Please design the cross member at the foot of the stacker's mast, 200 a year. It carries the mast's forward moment, 5.5 kN m on each side, into two support legs.

Datum: truck centre, fork face, floor. The legs are 136 mm wide, centred 190 either side, with tops at 82 high. Side plates that bring the moment have their inner faces at 335 either side. The moving mast passes up to 168 behind the fork face, and a cross bar stands from 245 on.

Two lifting rams stand on the member at 182 high, 300 either side and 208 back. Each presses with 18.3 kN and has an M8 thread in the middle of its foot; the space below is open there. Midway between them stands a hose tee with two M6 screws, 13 mm off its centre both ways on one diagonal.

The moment arrives outside the legs, so this member works in torsion, and a closed section is the answer. A 70 x 100 box with 10 mm walls encloses 5,400 mm² at mid-wall: 5.5 kN m / (2 x 5,400 x 10) gives 51 MPa of shear away from the holes. The same wall as an open section would see about 550 MPa.

The height of 100 fills the space between legs and rams. The depth of 70 leaves 7 mm to the moving mast and puts the back against the cross bar. Length is 670, between the side plates.

Box section of 70 x 100 x 10 isn't a stock size, and 134 m a year is too little to have it rolled. So the member is welded from S355 flat bar 10 thick, 70 wide for top and bottom and 80 wide for front and back, then drilled and tapped. The four long seams carry the full shear: they are bevelled and welded through, and dressed flush at the back, where the cross bar lies. The model still has the 15 mm corners of a rolled section; they must be drawn square before it is made. Each ram is held by a screw from inside the top wall, through a 9 mm hole. A 20 mm hole in the bottom wall lets the screw and its key in. Two M6 threads in the top wall take the tee.

The model, in CadQuery:

```python
"""Foot beam. The torsion box that carries the mast's moment into the legs.

Origin in the middle of its underside: on the truck's centre, 210 behind the fork face, 82 above the floor.
"""

import cadquery as cq

SIDES = (-1, 1)
PASS = {3: 3.4, 4: 4.5, 5: 5.5, 6: 6.6, 8: 9, 10: 11, 12: 13.5}
MAST_X = 335
BAR_Y = 245
FOOT_W = 70
FOOT_H = 100
FOOT_WALL = 10
FOOT_R = 15
RAM_X = 300
RAM_Y = 208


def box_tube(plane, w, h, wall, r, length):
    outer = cq.Workplane(plane).rect(w, h).extrude(length).edges("|X").fillet(r)
    inner = (
        cq.Workplane(plane)
        .rect(w - 2 * wall, h - 2 * wall)
        .extrude(length)
        .edges("|X")
        .fillet(r - wall)
    )
    return outer.cut(inner)


TEE_SCREWS = [(s * 13, s * 13) for s in SIDES]

y = RAM_Y - (BAR_Y - FOOT_W / 2)
rams = [(s * RAM_X, 0) for s in SIDES]
top = cq.Workplane("XY", origin=(0, y, FOOT_H))
underside = cq.Workplane("XY", origin=(0, y, 0))

result = (
    box_tube(cq.Plane.named("YZ", origin=(-MAST_X, 0, FOOT_H / 2)), FOOT_W, FOOT_H, FOOT_WALL, FOOT_R, 2 * MAST_X)
    .cut(top.pushPoints(rams).circle(PASS[8] / 2).extrude(-FOOT_WALL))
    .cut(underside.pushPoints(rams).circle(20 / 2).extrude(FOOT_WALL))
    .cut(top.pushPoints(TEE_SCREWS).circle(6 / 2).extrude(-FOOT_WALL))
)
```
